This part holds the driven end of a 16 mm ball screw in a linear axis and takes all its thrust, 2,070 N at peak in both directions, and up to 5,700 N in a crash. From the base's underside and centreline: it stands on two seats 9 high, 27 to 41 out (the floor between them is 5 high), and between shoulders 85.4 apart, the near one, 42.5 out, being the datum. The screw is 31 high. Two angular contact bearings, 12 × 32 × 10, sit side by side, their outer face 3 inside the body's end; a ring with four M4 screws on a 42 circle clamps them. The rails begin 30 in. A motor plate lies on the outer face, with M4 screws 30 out at heights 16 and 46, and two buffers with M4 studs face the carriage at the upper pair. Above, covers leave a slot 47 wide from 56.8 to 60.1 high, which must be closed here; a sealing band is clamped on top by two M3 screws, 20 out. 600 a year.

The bearing seat must lie true to the foot and the datum flank, so I mill 6061-T6 and cut all three in one set-up. The block is 24 long and 85 wide. A bearing bore 32 wide and 23 deep needs a shoulder behind it, so a 42 mm boss carries on to 27, still short of the rails. The shoulder is 4 thick, with a 27 mm hole that touches only the outer ring.

Four M5 screws run down through the block into the base. At about 6 kN each and a friction of 0.15 they hold 3.6 kN, above the peak thrust. A crash exceeds that by up to 2.1 kN, which two 4 mm dowels take at 84 MPa of shear, so the block keeps its place.

The M4 holes are tapped right through, so the upper pair takes the plate's screws from outside and the buffers from inside. A tongue 46 wide rises to 60.1, closes the slot and carries the band's end.

The model, in CadQuery:

```python
"""Drive block."""

from math import sqrt
import cadquery as cq

RECESS_Z = 60.1
SEAT_Z = 9
SLOT_W = 47
LIP_Z = 56.8
RAIL_Y = 35
RAIL_W = 15
CHANNEL_W = 2 * RAIL_Y + RAIL_W
SCREW_Z = 31
THRUST_BEARING = (12, 32, 10)
THRUST_X = 3
SHOULDER_X = THRUST_X + 2 * THRUST_BEARING[2]
BLOCK_T, BLOCK_W, BLOCK_TOP, TONGUE_W = 24, CHANNEL_W, LIP_Z - 0.4, SLOT_W - 1
BLOCK_BOLTS = [(x, s * 36) for x in (6, 18) for s in (-1, 1)]
BLOCK_DOWELS = [(BLOCK_T / 2, s * 38) for s in (-1, 1)]  # reamed through the base into the block, with the block on the datum shoulder
BLOCK_DOWEL_D = 4
BLOCK_DOWEL_DRILL = 3.8
BLOCK_DOWEL_ROOM = 9
BLOCK_BOLT_Z, THRUST_BOSS_D, THRUST_BOSS_X = 51, 42, SHOULDER_X + 4
BUFFER_Y = 30
BUFFER_Z = 46
BLOCK_HOLES = [(s * BUFFER_Y, z) for z in (BUFFER_Z, 2 * SCREW_Z - BUFFER_Z) for s in (-1, 1)]
SHORT_THREAD = 9
RETAINER_PCD = 42
RING_SHOULDER_D = 27
LEAD_IN = 0.5
DOWEL_PRESS = 0.02
CLAMP_L = 10
CLAMP_HOLE_Y = 20
PLATE_CHAMFER = 1
PITCH = {3: 0.5, 4: 0.7, 5: 0.8, 6: 1}
CLEAR = {3: 3.4, 4: 4.5, 5: 5.5, 6: 6.6}
COUNTERBORE = {4: 8, 5: 9.5, 6: 10.5}


def corners(a, b, about=(0, 0)):
    """The four corners of a rectangle that reaches a and b to each side."""
    return [(about[0] + i * a, about[1] + j * b) for i, j in ((-1, -1), (1, -1), (1, 1), (-1, 1))]


def on_circle(pcd, z=0):
    """Four holes at 45 degrees on a pitch circle."""
    return corners(pcd / sqrt(8), pcd / sqrt(8), (0, z))


CLAMP_THREADS = [(CLAMP_L / 2, s * CLAMP_HOLE_Y) for s in (-1, 1)]


def blind_threads(body, face, places, size, depth):
    return (
        body.faces(face)
        .workplane(origin=(0, 0, 0))
        .pushPoints(places)
        .cboreHole(size - PITCH[size], size, depth, depth + 3 * PITCH[size])
    )


def dowel_hole():
    """The reamed hole and its pointed drill hole, upward from the origin."""
    reamed, drilled = (BLOCK_DOWEL_D - DOWEL_PRESS) / 2, BLOCK_DOWEL_DRILL / 2
    drill_depth = BLOCK_DOWEL_ROOM + 1
    return (
        cq.Workplane("XZ")
        .polyline([
            (0, 0),
            (reamed, 0),
            (reamed, BLOCK_DOWEL_ROOM),
            (drilled, BLOCK_DOWEL_ROOM),
            (drilled, drill_depth),
            (0, drill_depth + 0.3 * BLOCK_DOWEL_DRILL),
        ])
        .close()
        .revolve(360, (0, 0), (0, 1))
    )


def end_block():
    """The block before its boss, bearing seat and blind threads. x runs inward from the body's end; the tongue closes the slot and carries the band."""
    tongue = cq.Workplane("XY", origin=(0, 0, BLOCK_TOP)).box(
        BLOCK_T, TONGUE_W, RECESS_Z - BLOCK_TOP, centered=(False, True, False)
    )
    block = (
        cq.Workplane("XY", origin=(0, 0, SEAT_Z))
        .box(BLOCK_T, BLOCK_W, BLOCK_TOP - SEAT_Z, centered=(False, True, False))
        .faces("<Z").edges("|X").chamfer(PLATE_CHAMFER)
        .faces(">Z").workplane(origin=(0, 0, 0))
        .pushPoints(BLOCK_BOLTS)
        .cboreHole(CLEAR[5], COUNTERBORE[5], BLOCK_TOP - BLOCK_BOLT_Z)
        .union(tongue)
        .faces("<X").workplane(origin=(0, 0, 0))
        .pushPoints(BLOCK_HOLES)
        .hole(4)
    )
    for x, y in BLOCK_DOWELS:
        block = block.cut(dowel_hole().translate((x, y, SEAT_Z)))
    return block


boss = (
    cq.Workplane("YZ", origin=(BLOCK_T, 0, SCREW_Z))
    .circle(THRUST_BOSS_D / 2)
    .extrude(THRUST_BOSS_X - BLOCK_T)
)
block = (
    end_block()
    .union(boss)
    .faces("<X").workplane(origin=(0, 0, 0))
    .pushPoints([(0, SCREW_Z)])
    .cboreHole(RING_SHOULDER_D, THRUST_BEARING[1], SHOULDER_X)  # H7 for two 7201 bearings
    .faces("<X").edges(cq.selectors.RadiusNthSelector(-1)).chamfer(LEAD_IN)
)
block = blind_threads(block, ">Z", CLAMP_THREADS, 3, SHORT_THREAD)
block = blind_threads(block, "<X", on_circle(RETAINER_PCD, SCREW_Z), 4, SHORT_THREAD)

result = block
```
